Along the top of a pool robot's lid runs a hollow ridge, open upwards, which needs a coloured trim piece to close it. The seat is 16 mm wide and 147 mm long, with front corners rounded by 3 mm. From its front end it rises by 10 mm after 29 mm, 19 mm after 67, 23.6 mm after 105 and 24.4 mm at the rear. The opening in it is 11.6 mm wide and ends 26 mm before the rear, with a land of 2.2 mm along each side. The ridge's front end leans forward by 32 degrees as it rises. Thumbs may press on the piece with 20 N. It sits in full sun and chlorinated water, and the lid is of ASA. The need is 20,000 a year.

Sun and chlorine would fade or craze many plastics. ASA, coloured through, stands both and expands like the lid beneath it. The strip is injection moulded on a curved parting face and gated at its rear end.

It is 1.6 mm thick, measured upright, and follows the curve of the seat, so it lies down without being forced. A thumb's 20 N over the 11.6 mm opening gives 58 N mm. If 15 mm of length share that, the stress is about 9 MPa. Near the front, where the slope leaves 1.5 mm square to the surface, it is about 10 MPa. Both are low for ASA.

The underside is plain and is glued to the lands; pegs or hooks would risk sink marks in so thin a piece. The sides and the front end lean in by 5 degrees for release, and the front corners between them are rounded by 3 mm and lean in too. If these corners followed the ridge's forward lean, they would overhang by up to 0.8 mm and lock the strip in the half of the mould that forms its sides.

The model, in build123d:

```python
"""Lid strip. x runs across, y to the rear and z up; the seat's front end lies at y = 2, z = 214."""

import math
from build123d import *

CUT, KEEP = Mode.SUBTRACT, Mode.INTERSECT
CREST = [(-2, 212.5), (31, 224), (69, 233), (107, 237.6), (150, 238.4)]  # the seat of the blue strip, (y, z)
CREST_X, CREST_NOSE, CREST_CORNER = 8, [(17, 190), (2, 214)], 3


def rise(height, degrees):
    return abs(height) * math.tan(math.radians(degrees))


def span(plane, points):
    return [plane.from_local_coords(p) for p in points]


def prism(points, z0, z1, plane=Plane.XY):
    return Solid.extrude(Face(Wire.make_polygon(span(plane.offset(z0), points))), plane.z_dir * (z1 - z0))


STRIP_H = 1.6


def crest(inset=0.0, top=0.0, depth=34):
    """The fin on the lid, its corners still sharp, from depth under its seat to top above it."""
    x0, x1 = CREST_X - inset - rise(top, 5), CREST_X - inset + rise(depth, 5)
    if inset:
        x0, x1 = CREST_X - inset + rise(top, 1), CREST_X - inset - rise(depth, 1)
    (y0, z0), (y1, z1) = CREST_NOSE
    lean, shift = (y1 - y0) / (z1 - z0), inset * 1.2
    with BuildPart() as fin:
        add(Solid.make_loft([Wire.make_polygon([(x0, y, z + top), (-x0, y, z + top), (-x1, y, z - depth), (x1, y, z - depth)]) for y, z in CREST]))
        add(prism([(y0 + shift - 20 * lean, z0 - 20), (y0 + shift + 40 * lean, z0 + 40), (y0 + shift + 40 * lean, 260), (CREST[-1][0] - 1 - 12 * inset, 260), (CREST[-1][0] - 1 - 12 * inset, z0 - 20)], -30, 30, Plane.YZ), mode=KEEP)
    return fin.part


with BuildPart() as strip:
    y, z = CREST_NOSE[1]
    add(crest(0, 10, 0))  # higher than the strip, which gives the corners' radius room
    add(prism([(-20, z - 20), (y - rise(20, 5), z - 20), (y + rise(20, 5), z + 20), (-20, z + 20)], -20, 20, Plane.YZ), mode=CUT)  # the front end leans in like the sides
    front = strip.faces().sort_by(Axis.Y)[0]
    fillet([edge for edge in front.edges() if abs(edge.center().X) > 1], CREST_CORNER)
    add(Solid.make_loft([Wire.make_polygon([(20, y, z + 20), (-20, y, z + 20), (-20, y, z + STRIP_H), (20, y, z + STRIP_H)]) for y, z in CREST]), mode=CUT)  # down to the strip's height

result = strip.part
```
